Two payload connectors sit below the surface of a robot's deck, in a well that this part forms. Zero is the middle of the deck's opening, at the deck's underside.

- Deck: 3 mm thick, opening 80 (x) x 100 (y) with 7 mm corners; four M4 x 12 screws from above at (±36, ±63). A foam seal, 1.5 thick when squeezed, goes between.
- Sockets: two M12, upright, at (24, ±25). Necks M16, 15 long, with a 3 mm nut below and a 1.6 mm seal above. Their capped tops stand 11 above that seal and must stay below the deck's surface.
- Drain: a pipe with R1/4 thread at (6, -47), leading straight down.
- Room: 28 below the deck's underside for the cup; a gearmotor lies beneath, 80 across, with its axis along y at x -21.5, 69 below the deck's underside. The sockets' nuts and necks may reach lower, beside its top. It ends at y -38, and a second one, in line with it, starts at y -56; the drain's pipe goes down between them.
- Rainwater stands in it until drained; the electronics below must stay dry.
- 120 a year.

The drain lies partly under the deck's edge: its thread reaches to y -53.6, while the opening ends at -50. So the pocket is 80 x 112, longer than the opening, and runs on under the deck to uncover the drain fully.

A folded and welded box would need a boss for the pipe thread and might leak at its seams. I mill the cup from 6061-T6 plate, in one piece.

The floor is 8 mm thick. That gives the pipe enough thread, and after the seal it leaves 5 mm of each socket's neck for the nut. The cup is 25.5 deep, inside the 28 allowed, and the caps end 8 mm below the deck's surface. The sockets' necks reach 31 below the deck's underside, where the gearmotor's round flank lies 55 down.

The outside is 92 x 146, which makes the ends thick enough for four M4 threads, 10 deep, clear of the pocket. Round each thread a boss stands 1.5 mm above the rim. The deck stops on these, so the foam is always squeezed by the same amount.

The part in FreeCAD (millimetres):

```python
"""Connector cup. z = 0 is its underside, 25.5 below the deck's underside; x and y start from the middle of the opening.

Only OPENING_AT and DRAIN_AT are measured from the middle of the deck.
"""

import FreeCAD as App
import Part
from FreeCAD import Vector

OPENING_AT = (-236, 47)
OPENING_L = 80
OPENING_R = 7
RIVET_HEAD = 1.5
CUP_SCREWS = [(a * 36, b * 63) for a in (-1, 1) for b in (-1, 1)]
CUP_L, CUP_W, CUP_H, CUP_FLOOR, CUP_THREAD = 92, 146, 25.5, 8, 10
POCKET_W = 112  # it runs on under the deck, as far as the drain
CUP_BOSS_D = 8
CUP_BOSS_H = RIVET_HEAD
CUP_SOCKETS, CUP_SOCKET_HOLE = [(24, 25), (24, -25)], 16.5  # M12 panel sockets with an M16 neck
CUP_SEAT = CUP_H - CUP_BOSS_H
DRAIN_AT = (-230, 0)
DRAIN_D = 13.16
CUP_DRAIN = (DRAIN_AT[0] - OPENING_AT[0], DRAIN_AT[1] - OPENING_AT[1])

cup = Part.makeBox(CUP_L, CUP_W, CUP_SEAT, Vector(-CUP_L / 2, -CUP_W / 2, 0))
for x, y in CUP_SOCKETS:
    cup = cup.cut(Part.makeCylinder(CUP_SOCKET_HOLE / 2, CUP_SEAT, Vector(x, y, 0)))
cup = cup.cut(Part.makeCylinder(DRAIN_D / 2, CUP_SEAT, Vector(*CUP_DRAIN, 0)))

bosses = [Part.makeCylinder(CUP_BOSS_D / 2, CUP_BOSS_H, Vector(x, y, CUP_SEAT)) for x, y in CUP_SCREWS]
cup = cup.multiFuse(bosses).removeSplitter()

pocket = Part.makeBox(OPENING_L, POCKET_W, CUP_H, Vector(-OPENING_L / 2, -POCKET_W / 2, CUP_FLOOR))
corners = [e for e in pocket.Edges if e.BoundBox.ZLength > CUP_H / 2]
cup = cup.cut(pocket.makeFillet(OPENING_R, corners))

for x, y in CUP_SCREWS:
    top = Vector(x, y, CUP_H)
    cup = cup.cut(Part.makeCylinder(4 / 2, CUP_THREAD, top, Vector(0, 0, -1)))
    cup = cup.cut(Part.makeCylinder(3.3 / 2, CUP_THREAD + 3, top, Vector(0, 0, -1)))

result = cup
Part.show(result)
```
